- Hollow bolt of a speed-control valve: it holds a swivel socket on an air port, lets air in freely and throttles it on the way out. 3,000 a year.
- Datum: the port's face. Port M5, thread 4.8 mm deep, sealed by a washer 6.8 x 0.5 mm. Tightened to 1 N m.
- The socket's body is 10.7 mm high and must still turn. Its bore is 7 mm up to 5.1 mm and 7.6 mm from 5.55 mm. Air enters it at 6.6 mm.
- Seals: O-rings of 1 mm cord, 5.3 and 6 mm inside, below and above the inlet; a one-way lip seal, 1.5 mm high on a 4.5 mm seat, that passes air downward.
- The needle has a thread M2.5 x 0.35, a 1.8 mm pin, and a 4.6 mm head with a 3 x 1 mm O-ring. It moves 1.75 mm and must never come out under 10 bar.

Nearly everything is round about one axis, so the bolt is turned from brass CW617N, cross drilled and nickel plated, with an 8 mm hexagon milled on its head.

The lip seal sits at 4.2 to 5.7 mm, backed by a thin collar. A 1 mm cross hole below it takes the supply air into the centre. Exhaust rises through a 1.5 mm seat, past the needle, and leaves by a 1.2 mm cross hole above the seal. A 5.2 mm waist gives the air room all round, at any angle of the socket.

The bolt presses only on its washer. Its upper collar starts at 11 mm, so the 10.7 mm socket body keeps 0.3 mm and turns freely. The weakest section is the relief over the M5 thread, 3.9 mm with the 1.5 mm hole in it: 1 N m pulls with about 1,000 N on 10.2 mm², or 98 MPa.

Once the needle is in, a 0.5 mm rim is rolled over its head and holds it. The model shows the rim rolled, with a 3.6 mm mouth that the 4.6 mm head can't pass. It is turned open: 0.87 mm high, 5.7 mm outside, and 4.7 mm inside at its root, widening to 5.3 mm at its mouth.

The model, in FreeCAD:

```python
"""Valve bolt."""

import math
import FreeCAD as App
import Part
from FreeCAD import Vector

POINT = math.tan(math.radians(31))  # height of a 118 degree drill point over its radius
GROOVE_W = 1.3
PORT_M = 5  # air port M5 x 0.8
BANJO_D = 9.5
BANJO_BORE, BANJO_UPPER_BORE = 7, 7.6  # stepped, so that the lower seals pass the inlet without touching
SWIVEL_PLAY = 0.2  # off the bolt
STUD_L, STUD_TIP = 3.6, 0.5  # stud M5 x 0.8, tightened to 1 N m
STUD_RELIEF_D, STUD_RELIEF_L = 3.9, 1.2
PORT_SEAL_T = 0.5
BOLT_D, BOLT_UPPER_D = BANJO_BORE - SWIVEL_PLAY, BANJO_UPPER_BORE - SWIVEL_PLAY
BOLT_GROOVES = ((1.4, 5.5), (8.7, 6.1))  # height and root diameter
WAIST_D, WAIST_FROM, WAIST_TO = 5.2, 3.05, 8.2
CHECK_D, CHECK_Z, CHECK_L = 4.5, 4.2, 1.5  # groove of the check seal
BACKING_T = 0.4  # the collar that backs it against the exhaust air
BACKING_Z = CHECK_Z + CHECK_L
CROSS_HOLES = ((3.6, 1), (6.8, 1.2))  # height and diameter, under and over the check seal
BOLT_COLLAR_D, BOLT_COLLAR_Z, HEX_Z = 9.3, 11, 12.3
HEX_AF, HEX_D, BOLT_TOP = 8, 8.8, 15.8
HEX_EDGE = 0.4
RIM_T, RIM_H, RIM_ROLL = 0.5, 0.7, 0.55  # rolled in over the needle, so that it can't be screwed out
SEAT_D, SEAT_Z = 1.5, 5.7  # the air way, and its upper edge
NEEDLE_M, NEEDLE_PITCH = 2.5, 0.35  # ISO metric fine
NEEDLE_CORE_D = round(NEEDLE_M - NEEDLE_PITCH, 2)
NEEDLE_BORE, NEEDLE_BORE_Z = 4.7, 11.7
BOLT_THREAD_TO = 7


def revolve(face):
    return face.revolve(Vector(0, 0, 0), Vector(0, 0, 1), 360)


def half_section(*points):
    """A closed (radius, height) outline, to be revolved about z."""
    corners = [Vector(x, 0, z) for x, z in points]
    return Part.Face(Part.makePolygon(corners + corners[:1]))


def hole(d, z):
    """A bore from the top of the bolt down to z."""
    return Part.makeCylinder(d / 2, BOLT_TOP - z, Vector(0, 0, z))


def blind_hole(d, z):
    h = d / 2 * POINT
    return hole(d, z).fuse(Part.makeCone(0, d / 2, h, Vector(0, 0, z - h)))


def bolt_body():
    """The hollow bolt without the rim on its head."""
    r, relief = BOLT_D / 2, PORT_SEAL_T - STUD_RELIEF_L
    bolt = revolve(half_section((0, -STUD_L), (PORT_M / 2 - STUD_TIP, -STUD_L), (PORT_M / 2, STUD_TIP - STUD_L), (PORT_M / 2, relief), (STUD_RELIEF_D / 2, relief),
                                (STUD_RELIEF_D / 2, PORT_SEAL_T), (r, PORT_SEAL_T), (r, WAIST_TO), (BOLT_UPPER_D / 2, WAIST_TO),
                                (BOLT_UPPER_D / 2, BOLT_COLLAR_Z), (BOLT_COLLAR_D / 2, BOLT_COLLAR_Z),
                                (BOLT_COLLAR_D / 2, HEX_Z - (BOLT_COLLAR_D - HEX_D) / 2), (HEX_D / 2, HEX_Z),
                                (HEX_D / 2, BOLT_TOP - HEX_EDGE), (HEX_D / 2 - 2 * HEX_EDGE, BOLT_TOP), (0, BOLT_TOP)))
    grooves = [(root / 2, z, z + GROOVE_W) for z, root in BOLT_GROOVES]
    waist = [(WAIST_D / 2, WAIST_FROM, BACKING_Z), (WAIST_D / 2, BACKING_Z + BACKING_T, WAIST_TO), (CHECK_D / 2, CHECK_Z, BACKING_Z)]
    for floor, z0, z1 in grooves + waist:
        bolt = bolt.cut(revolve(half_section((floor, z0), (BANJO_D, z0), (BANJO_D, z1), (floor, z1))))

    corner_r = HEX_AF / 2 / math.cos(math.radians(30))
    angles = [math.radians(30 + 60 * i) for i in range(7)]
    hexagon = Part.Face(Part.makePolygon([Vector(corner_r * math.cos(a), corner_r * math.sin(a), HEX_Z) for a in angles]))
    height = BOLT_TOP - HEX_Z
    around = Part.makeCylinder(HEX_D, height, Vector(0, 0, HEX_Z))
    bolt = bolt.cut(around.cut(hexagon.extrude(Vector(0, 0, height))))

    bolt = bolt.cut(hole(NEEDLE_BORE, NEEDLE_BORE_Z))
    bolt = bolt.cut(hole(NEEDLE_M, BOLT_THREAD_TO))
    bolt = bolt.cut(blind_hole(NEEDLE_CORE_D, SEAT_Z + (NEEDLE_CORE_D - SEAT_D) / 2 * POINT))
    bolt = bolt.cut(hole(SEAT_D, -STUD_L - 1))
    for z, d in CROSS_HOLES:
        bolt = bolt.cut(Part.makeCylinder(d / 2, 2 * BANJO_D, Vector(0, -BANJO_D, z), Vector(0, 1, 0)))
    return bolt.removeSplitter()


r = NEEDLE_BORE / 2
rim = revolve(half_section((r, BOLT_TOP), (r + RIM_T, BOLT_TOP), (r + RIM_T - RIM_ROLL, BOLT_TOP + RIM_H), (r - RIM_ROLL, BOLT_TOP + RIM_H)))

result = bolt_body().fuse(rim).removeSplitter()
Part.show(result)
```
